The first metre of a pool cleaner's suction hose must not drag on the machine. A float on it, about 335 mm along it from the cuff at its lower end, has to hold it up.

- Hose: corrugated, 42 mm over the ribs, 39.4 mm between them, one rib every 6.7 mm.
- Displaces at least 90 cm³.
- Slides onto the hose by hand and then stays where it is put, without tools or loose pieces.
- Must not catch on ladders or steps, nor scratch the pool's lining.
- The hose bends next to it, so its ends must not cut into the ribs.
- Stays in chlorinated water and sun for a season at a time.
- 40,000 a year.

Foam gives the lift and the grip in one piece. It stretches over the ribs and needs no clamp.

The bore is 39.2 mm in the middle, 2.8 mm under the ribs, and opens to 40 mm at both ends. The middle grips most, and the ends press less where the hose bends. The float is 46 mm long, so it sits on six or seven ribs.

Outside it is a 71 mm ball with two flats, which has no sharp corner to hook on a ladder. Its volume is π × (35.5² × 46 − 46³/12) = 157 cm³, less 57 cm³ for the bore. That leaves 100 cm³, or just under 1 N of lift before the foam's own weight. The wall is 7 mm at the ends and about 16 mm in the middle. It comes from a simple mould.

The part in build123d (millimetres):

```python
"""Hose float. A ball with two flats, stretched over the hose's ribs."""

from build123d import *

HOSE_ROOT_D = 39.4
FLOAT_D = 71
FLOAT_L = 46


def outline(*points, r=0):
    """A flat face through these corners, rounded to r."""
    face = Face(Wire.make_polygon(points))
    face = face if face.normal_at().Z > 0 else Face(Wire.make_polygon(points[::-1]))
    return face.fillet_2d(r, face.vertices()) if r else face


def spun(*points):
    """A solid of revolution about z through these (radius, z) corners."""
    return Solid.revolve(Plane.XZ * outline(*points), 360, Axis.Z)


half, bore = FLOAT_L / 2, HOSE_ROOT_D / 2
with BuildPart() as ball:
    Sphere(FLOAT_D / 2)
    Box(FLOAT_D, FLOAT_D, FLOAT_L, mode=Mode.INTERSECT)
    add(spun((0, -half), (bore + 0.3, -half), (bore - 0.1, 0), (bore + 0.3, half), (0, half)), mode=Mode.SUBTRACT)

result = ball.part
```
